- Bottom of a floor mopping robot. It stands on a 2 mm cloth and carries battery, drive and upper housing. Datum: floor and middle, z up, in mm.
- Upper housing: skirt 210 square, corners R66, lower edge z 24. Screw bosses at (±68, ±68), mouths z 50, for 2.6 x 8 screws from below. The stub of its moulding gate, 14 wide, stays on the skirt's edge at the middle of the +y side.
- Drive: slides 4 down and 2 up. A turret of 62 diameter turns in the middle. The roof above it (underside z 33.5) must land on the base at full drop; its skirt is 70 inside.
- Drive guides at (-3, ±45): bores 10.5 to 9.9 from z 8.5 to 33.5, then about 6 up to z 46.3. Springs stand on the drive at z 35.3, 13 long, under washer-head screws.
- Battery: 11 x 46 x 42.5 high, upright at x -54. Its lead, two wires of 1.3 diameter, is held at (-36, 56), z 17, where it runs along x.
- Mop: an elastic hem hooks over the rim; hook tape 1 thick, a ring 100/124 and four patches 12 x 60 at 92 from the middle.
- Side push at a wall: 3.2 N. Dry, linty floors. 50,000 a year.

The base has to locate everything from one piece, so I mould it in ABS, with its hollows opening up or down.

The rim is 212.8 mm square. A rebate takes the shell's skirt and leaves a ledge outside it, over which the mop's elastic grips. The 2 mm floor is stiffened by seven ribs, 9 mm high, that stay clear of the drive's sleeves.

The well is 64 mm inside and ends at z 29.5, so the drive's roof lands on it after 4 mm. Each guide post has a 9.6 mm foot up to z 29 and a 5.5 mm screw boss up to z 48.3, which sets the spring's 13 mm. Both are hollow from below, against sink marks.

Four sunk tubes bring the short housing screws up to their bosses. An 18 mm high cradle holds the battery upright. Recesses 0.5 mm deep locate the hook tape, and the rest of its thickness sinks into the cloth.

The model, in build123d:

```python
"""Base."""

from math import cos, hypot, radians, sin, tan
from build123d import *

DRAFT = 1
WALL = 1.8
RIB = 1.2
SCREW_L = 8
PILOT_D = 2.1
CLEAR_D = 2.9
BOSS_D = 5.5
CORE = 39
SHELL_R = 66
SKIRT_Z, SHELL_GATE_W = 24, 14
SOLE_T = 2
BASE_Z = SOLE_T  # the base stands on the mop's sole
FLOOR_Z = BASE_Z + 2
RIM_R, RIM_Z, RIM_WALL = 67.4, 26, 2.4
TUBE_Z, RIB_H = 50, 9
PATCH_W, PATCH_L, PATCH_R, PATCH_X = 12, 60, 4, 92
HOOK_RING_BORE, HOOK_RING_D = 100, 124
HOOK_RECESS = 0.5
PACK_X = -54
PACK_T = 11
PACK_L = 46
CRADLE_H = 18
ROOF_UNDER = 33.5
ROOF_Z = ROOF_UNDER + WALL
DROP = 4
WELL_D, WELL_Z = 64, ROOF_UNDER - DROP  # the drive of the lifted robot rests on the well's rim
POST_X, POST_Y = -3, 45  # off the axis against the motor's weight, which also lets the drive fit one way only
PEDESTAL_D = 9.6
PEDESTAL_Z = WELL_Z - 0.5
EAR_W = 15
GUIDE_DRAFT = 0.7
SPRING_FITTED = 13
POST_TOP = ROOF_Z + SPRING_FITTED
mirrored = lambda x, y: [(sx * x, sy * y) for sx in (1, -1) for sy in (1, -1)]
polar = lambda r, angle: (r * cos(radians(angle)), r * sin(radians(angle)))
HOUSING_SCREWS = mirrored(68, 68)
POSTS = [(POST_X, POST_Y), (POST_X, -POST_Y)]
CLIPS = {"battery": (-36, 56, FLOOR_Z + 13), "motor": (13, 28.5, ROOF_Z + 4)}
STANDING = (Align.CENTER, Align.CENTER, Align.MIN)


def level(z):
    return Plane.XY.offset(z)


def lean(height, angle=DRAFT):
    return abs(height) * tan(radians(angle))


def turned(*outline):
    """A body of revolution about z, from its corners (radius, z)."""
    with BuildPart() as body:
        with BuildSketch(Plane.XZ):
            Polygon(*outline, align=None)
        revolve(axis=Axis.Z)
    return body.part


def square(half, corner, z=0):
    with BuildSketch(level(z)) as outline:
        RectangleRounded(2 * half, 2 * half, corner)
    return outline.sketch


def rim(r, z):
    """The outline that runs round the corners' centres at radius r."""
    return square(CORE + r, r, z)


def boss(mouth, root, depth):
    """A screw boss from its mouth to its root, with a pilot hole and a lead-in."""
    way = 1 if root > mouth else -1
    r, pilot, floor = BOSS_D / 2, PILOT_D / 2 + 0.02, mouth + way * depth
    return turned((pilot + 0.3, mouth), (r - 0.3, mouth), (r, mouth + way * 0.3), (r + lean(root - mouth, 0.7), root), (0, root),
                  (0, floor), (pilot - lean(depth, 0.6), floor), (pilot, mouth + way * 0.6))


def wire_clip(foot, wire_z):
    """A fork that holds a pair of wires which run along x."""
    with BuildPart() as clip:
        with BuildSketch(level(foot)):
            Rectangle(1.7, 7.6)
        extrude(amount=wire_z + 3 - foot, taper=DRAFT)
        with BuildSketch(Plane.YZ):
            Polygon((-1.6, wire_z - 1), (1.6, wire_z - 1), (1.8, wire_z + 4), (-1.8, wire_z + 4), align=None)
        extrude(amount=2, both=True, mode=Mode.SUBTRACT)
    return clip.part


def screw_tube(inset=0):
    """The sunk seat of a housing screw."""
    r = 4.7 - inset
    return turned((0, BASE_Z), (r + lean(TUBE_Z - BASE_Z), BASE_Z), (r, TUBE_Z - inset * WALL / 1.7), (0, TUBE_Z - inset * WALL / 1.7))


def pedestal(inset=0):
    """The hollow foot of a guide post."""
    r = PEDESTAL_D / 2 - inset
    return turned((0, BASE_Z), (r + lean(PEDESTAL_Z - BASE_Z, GUIDE_DRAFT), BASE_Z), (r, PEDESTAL_Z - inset), (0, PEDESTAL_Z - inset))


def post_core(grow=0):
    """The hollow that runs on from a pedestal, up to the floor of the screw's hole."""
    top = POST_TOP - SCREW_L - 2.4 + grow
    return turned((0, PEDESTAL_Z - 2), (1.5 + grow, PEDESTAL_Z - 2), (1.3 + grow, top), (0, top))


def well(grow=0):
    r = WELL_D / 2 + grow
    return turned((0, BASE_Z), (r + lean(WELL_Z - BASE_Z), BASE_Z), (r, WELL_Z), (0, WELL_Z))


def tray(inset, floor):
    with BuildPart() as body:
        extrude(rim(RIM_R - inset, RIM_Z), floor - RIM_Z, taper=DRAFT)
        fillet(body.edges().group_by(Axis.Z)[0], 3.5 - inset)
    return body.part


with BuildPart() as base:
    add(tray(0, BASE_Z))
    add(tray(RIM_WALL, FLOOR_Z), mode=Mode.SUBTRACT)
    extrude(rim(SHELL_R + 0.2, SKIRT_Z - 0.3), 3, taper=-5, mode=Mode.SUBTRACT)  # rebate that leads the shell's skirt in
    with Locations((0, CORE + RIM_R, SKIRT_Z - 0.3)):  # gap in the lip for the stub of the shell's gate
        Box(SHELL_GATE_W + 4, 2 * RIM_WALL, 3, align=STANDING, mode=Mode.SUBTRACT)
    with BuildSketch(level(FLOOR_Z - 0.5)):
        for angle in (0, 45, 90, 135, 225, 270, 315):
            end = RIM_R - RIM_WALL / 2 - 0.3 + CORE * (hypot(1, 1) if angle % 90 else 1)
            start = POST_Y + EAR_W / 2 + 1 if angle % 180 == 90 else WELL_D / 2  # clear of the drive's sleeves
            with Locations(polar((start + end) / 2, angle)):
                Rectangle(end - start, RIB + 0.1, rotation=angle)
    extrude(amount=RIB_H + 0.5, taper=0.6)
    add(well(2))
    with Locations(*HOUSING_SCREWS):
        add(screw_tube())
        add(screw_tube(1.7), mode=Mode.SUBTRACT)
        Cylinder(CLEAR_D / 2 + 0.2, TUBE_Z, align=STANDING, mode=Mode.SUBTRACT)
    with Locations(*POSTS):
        add(pedestal())
        add(boss(POST_TOP, PEDESTAL_Z - 0.5, SCREW_L + 1))
        add(pedestal(1.7), mode=Mode.SUBTRACT)
        add(post_core(), mode=Mode.SUBTRACT)
    add(well(), mode=Mode.SUBTRACT)
    with BuildSketch(level(BASE_Z)):  # recesses for the hook tape
        Circle(HOOK_RING_D / 2 + 0.5)
        Circle(HOOK_RING_BORE / 2 - 0.5, mode=Mode.SUBTRACT)
        with PolarLocations(PATCH_X, 4):
            RectangleRounded(PATCH_W + 1, PATCH_L + 1, PATCH_R + 0.5)
    extrude(amount=HOOK_RECESS, mode=Mode.SUBTRACT)
    with BuildSketch(level(FLOOR_Z)):  # battery cradle
        with Locations((PACK_X, 0)):
            RectangleRounded(PACK_T + 3.8, PACK_L + 3.8, 2.5)
            RectangleRounded(PACK_T + 0.4, PACK_L + 0.4, 0.8, mode=Mode.SUBTRACT)
    extrude(amount=CRADLE_H, taper=0.6)
    x, y, z = CLIPS["battery"]
    with Locations((x, y)):
        add(wire_clip(FLOOR_Z, z))

result = base.part
```
